When a robot hand wraps round a handle, the handle lies against the flat roof of the thumb's housing, which is smooth metal. This part has to make it grip.

- The roof is flat and 25 mm wide: 12 mm on the plus side of its centre line, 13 mm on the other. Its rear edge is rounded by 1 mm. A guard crosses it 48 mm from the rear edge.
- Two blind holes in the roof, 2.5 mm wide and 1.8 mm deep, can locate the part. From the rear edge and the centre line they lie at (12, +5.5) and (41, −5.5) mm.
- The handle presses with up to 60 N, and an object of 2 kg must not slip.
- Hands and tools are greasy at times; the rooms are dry and heated.
- Edges must not catch cloth.
- 120 a year.

Grip on a greasy handle calls for an oil-resistant rubber, so the cover is NBR. It is moulded between two plates: all its detail lies on either side of the flat underside, and nothing undercuts.

The pad measures 46 × 22 mm. That leaves 0.5 mm to the guard and at least 1 mm to each side of the roof. A round handle touches only a strip of it. Lying across the pad, a handle of 30 mm sinks in by about 0.3 mm and bears on some 22 × 6 mm, where 60 N is 0.45 MPa. That is for rubber of about 60 Shore A, with a modulus near 4 MPa. It gives by a sixth of its thickness at most, so 1.8 mm is enough.

The upper edge is rounded by 1 mm and the corners by 2 mm, so cloth slides over them. The rear end lies 1.5 mm in from the roof's rear edge. If it started right at that edge, its last 1 mm would hang free over the rounding there, and cloth could catch under it. Set in like this, the whole underside lies on the flat, with 0.5 mm to spare.

Two pegs of 2.2 mm drop into the roof's holes with 0.3 mm of play and place the pad while its glue sets. They are 1.4 mm long, which leaves 0.4 mm below them for surplus glue. Turned end for end, the pegs would still fit, but the pad would then run 3.5 mm past the guard's edge, so the mistake shows.

CAD program (CadQuery, mm):

```python
"""Thumb cover."""

import cadquery as cq

BOX_REAR = -9
PAD_PEGS, PAD_T, PAD_L, PAD_W, PEG_D = ((3, 5.5), (32, -5.5)), 1.8, 46, 22, 2.4
PAD_REAR = 1.5  # clear of the rounding along the roof's rear edge

PEG_DEPTH = 1.8


def make_thumb_cover():
    """Lies on the box's roof: y = 0 underneath, x from the box's rear."""
    cover = (
        cq.Workplane("XZ")
        .center(PAD_REAR + PAD_L / 2, 0)
        .rect(PAD_L, PAD_W)
        .extrude(-PAD_T)
        .edges("|Y")
        .fillet(2)
        .faces(">Y")
        .edges()
        .fillet(1)
    )
    pegs = (
        cq.Workplane("XZ")
        .pushPoints([(x - BOX_REAR, z) for x, z in PAD_PEGS])
        .circle((PEG_D - 0.2) / 2)
        .extrude(PEG_DEPTH - 0.4)
    )
    return cover.union(pegs)


result = make_thumb_cover()
```
